- Guides a servo's cable from its drum on to the line of a rudder cable.
- Datum: the mounting plate's front face, on the pulley's axis; distances run forward.
- Journal: fixed stainless sleeve, 7.92 mm across, from 3.6 to 22.6 mm. A 9.5 mm shoulder lies behind it and a 22.2 mm washer in front.
- Cable: 1.6 mm steel, up to 214 N. It turns through a quarter circle and leaves with its centre about 14.3 mm from the axis, 13 mm from the plate.
- On the drum side it arrives up to 14° out of the pulley's plane.
- Cable speed is about 15 mm/s, both ways.
- Dust, damp, −30 to +50 °C, no regular greasing.
- Two per servo, so 1,600 a year.

The pulley turns slowly under about 300 N and gets no grease. Acetal runs dry on stainless steel, so it needs no bearing. Over the 8 mm bore and 18.8 mm width the pressure is only 300 / (8 × 18.8) = 2 MPa. The width also steadies the pulley against the sideways pull, and leaves 0.2 mm of end play on the sleeve.

The slanting cable shapes the groove. It is 4.7 mm deep in a 36.5 mm rim, with a round root of 2.5 mm radius and flanks that flare by 25°. At the rim it is 7.6 mm wide, and a cable arriving at 14° just clears the edge. A narrow, straight-sided groove would let it saw at the rim.

It is turned from bar, with rim, groove and bore in one chucking, so the groove runs true to the bore. No mould is needed.

The part in FreeCAD (millimetres):

```python
"""Idler, the pulley. The origin is on its axis at the middle of its width, 13.1 mm in front of the plate; z runs along the axis."""

import math
import FreeCAD as App
import Part
from FreeCAD import Vector

SMALL_EDGE = 0.3
IDLER_D, IDLER_W, IDLER_BORE, IDLER_EDGE = 36.5, 18.8, 8, 0.5
IDLER_GROOVE_DEPTH, IDLER_GROOVE_ROOT, IDLER_FLANK = 4.7, 2.5, 25

root, flank = IDLER_D / 2 - IDLER_GROOVE_DEPTH, math.radians(IDLER_FLANK)
foot, foot_w = root + IDLER_GROOVE_ROOT * (1 - math.sin(flank)), IDLER_GROOVE_ROOT * math.cos(flank)
mouth_w = foot_w + (IDLER_D / 2 - foot) * math.tan(flank)

# half section, from the lower foot of the groove round to the upper one
outline = Part.makePolygon([Vector(r, 0, z) for r, z in (
    (foot, -foot_w),
    (IDLER_D / 2, -mouth_w),
    (IDLER_D / 2, -IDLER_W / 2 + IDLER_EDGE),
    (IDLER_D / 2 - IDLER_EDGE, -IDLER_W / 2),
    (IDLER_BORE / 2 + SMALL_EDGE, -IDLER_W / 2),
    (IDLER_BORE / 2, -IDLER_W / 2 + SMALL_EDGE),
    (IDLER_BORE / 2, IDLER_W / 2 - SMALL_EDGE),
    (IDLER_BORE / 2 + SMALL_EDGE, IDLER_W / 2),
    (IDLER_D / 2 - IDLER_EDGE, IDLER_W / 2),
    (IDLER_D / 2, IDLER_W / 2 - IDLER_EDGE),
    (IDLER_D / 2, mouth_w),
    (foot, foot_w),
)])
# the flared groove with its round root
groove_root = Part.Arc(Vector(foot, 0, foot_w), Vector(root, 0, 0), Vector(foot, 0, -foot_w)).toShape()
profile = Part.Face(Part.Wire(outline.Edges + [groove_root]))
idler = profile.revolve(Vector(0, 0, 0), Vector(0, 0, 1), 360)

result = idler
Part.show(result)
```
